Keep fingers out of the rope pulley at the back of a home climbing machine. From the pulley's axis, on a flat steel plate: the pulley is 98 mm in diameter, in a steel keeper 110 mm wide and 40 mm high that reaches 29 mm out from the plate. A bolt head of 17.5 mm diameter on the axis reaches 34.5 mm. Two 5 mm ropes leave downwards, 45 mm either side and 13 mm out from the plate. Above, two 3 mm steel cheeks stand out from the plate, 36 mm apart inside; their lower edge is 57 mm up at the plate, and from 26 mm out it slopes down to 39 mm up. Four 4.8 mm screws are available at 62 mm to each side and 64 mm up and down. The part carries no load beyond a knock. 30,000 a year, in sight of the user.

A visible, unloaded shell at this volume is an injection moulding, here in ABS with 2.5 mm walls.

The body is a box 110 mm high, 122 mm wide and 32 mm deep. Inside it clears the keeper by 0.5 mm in depth. The bolt head would have needed a deeper box, so it stands in a 23 mm hole instead.

Each rope leaves through a notch in the lower end. It is 7 mm wide at its top and 7.6 mm at the rim, which leaves a 5 mm rope 1 mm each side. Between rope and plate 10.5 mm stay open, and the rope runs onto the pulley only 36 mm further in, so the notch's width must keep out a small child's finger, about 8.6 mm thick. A notch of 8 mm with 4 degrees of draft would widen to 10.4 mm at the rim and let it in, so the sides have only 1 degree. The notches are open at the rim, so the guard goes on after the rope. Two slots at the upper end, 5 mm wide at the rim and 8.4 mm at the outer face, let the steel cheeks through.

Flat ears along both sides carry 5.3 mm holes at the four screws. The sides have 2 degrees of draft and the outer edge is rounded to 7 mm, so the mould parts at the rim.

The model, in CadQuery:

```python
"""Pulley guard. The origin is on the pulley's axis, at the steel plate; x runs up and z out from the plate."""

import math
import cadquery as cq

SIDES = (-1, 1)
SCREW_HOLE = 5.3
PLATE = 3  # thickness of the steel plate and of the cheeks on it
RAIL = (30, 20, 2)
LEG = (15, 30, 1.5)
RAIL_V = 62
RAIL_BACK = -RAIL[0] / 2
BRIDGE_BACK = RAIL_BACK - PLATE
SPAN = 44  # inside width of the moving carriage that the rope is bolted to
CARRIAGE_FACE = SPAN / 2 + PLATE
ANCHOR = (45, 70)
PULLEY_W = 1037
PULLEY_R = ANCHOR[0]
THIN_NUT = 4
TERMINAL_T = 4
ROPE_U = -CARRIAGE_FACE - THIN_NUT - TERMINAL_T / 2
GUARD_LEN, GUARD_WIDE, GUARD_DEEP, GUARD_WALL, GUARD_CORNER, GUARD_EDGE, GUARD_DRAFT = 110, 122, 32, 2.5, 10, 7, 2
GUARD_EAR, GUARD_SCREW, GUARD_HOLE, ROPE_SLOT, CHEEK_SLOT = 14, 64, 20, 7, 5
HINGE_W = 1110
BRACKET_TOP = 25
BRACKET_LOBE = 59
BRACKET_INSIDE = LEG[1] + 6


def notches(places, wide, floor, top, start, length):
    """Run along x through a shell's ends, open toward its rim."""
    flare = (top - floor) * math.tan(math.radians(1))  # more draft would let a child's finger in at the rim
    cuts = cq.Workplane("YZ", origin=(start, 0, 0))
    for y in places:
        cuts = cuts.polyline([
            (y - wide / 2 - flare, floor),
            (y + wide / 2 + flare, floor),
            (y + wide / 2, top),
            (y - wide / 2, top),
        ]).close()
    return cuts.extrude(length).edges("|X").edges(">Z").fillet(2)


def guard_body(inset):
    profile = (
        cq.Sketch()
        .rect(GUARD_LEN - 2 * inset, GUARD_WIDE - 2 * inset)
        .vertices()
        .fillet(GUARD_CORNER - inset)
    )
    return (
        cq.Workplane("XY")
        .placeSketch(profile)
        .extrude(GUARD_DEEP - inset, taper=GUARD_DRAFT)
        .faces(">Z")
        .edges()
        .fillet(GUARD_EDGE - inset)
    )


def guard_notches():
    """For the rope; they are too narrow for a small child's finger."""
    return notches([s * PULLEY_R for s in SIDES], ROPE_SLOT, -1, BRIDGE_BACK - ROPE_U + ROPE_SLOT / 2, -GUARD_LEN, GUARD_LEN)


ears = (
    cq.Workplane("XY")
    .rarray(1, 2 * RAIL_V, 1, 2)
    .slot2D(2 * GUARD_SCREW + GUARD_EAR, GUARD_EAR)
    .rarray(2 * GUARD_SCREW, 2 * RAIL_V, 2, 2)
    .circle(SCREW_HOLE / 2)
    .extrude(GUARD_WALL)
)

openings = (
    cq.Workplane("XY")
    .circle(GUARD_HOLE / 2)
    .pushPoints([(GUARD_LEN / 2, s * (BRACKET_INSIDE + PLATE) / 2) for s in SIDES])  # the two steel cheeks pass here
    .slot2D(2 * (PULLEY_W + GUARD_LEN / 2 - HINGE_W - BRACKET_TOP + BRACKET_LOBE) + CHEEK_SLOT, CHEEK_SLOT)
    .extrude(GUARD_DEEP, taper=-3)
)

guard = (
    guard_body(0)
    .union(ears)
    .cut(guard_body(GUARD_WALL))
    .cut(guard_notches())
    .cut(openings)
)

result = guard
```
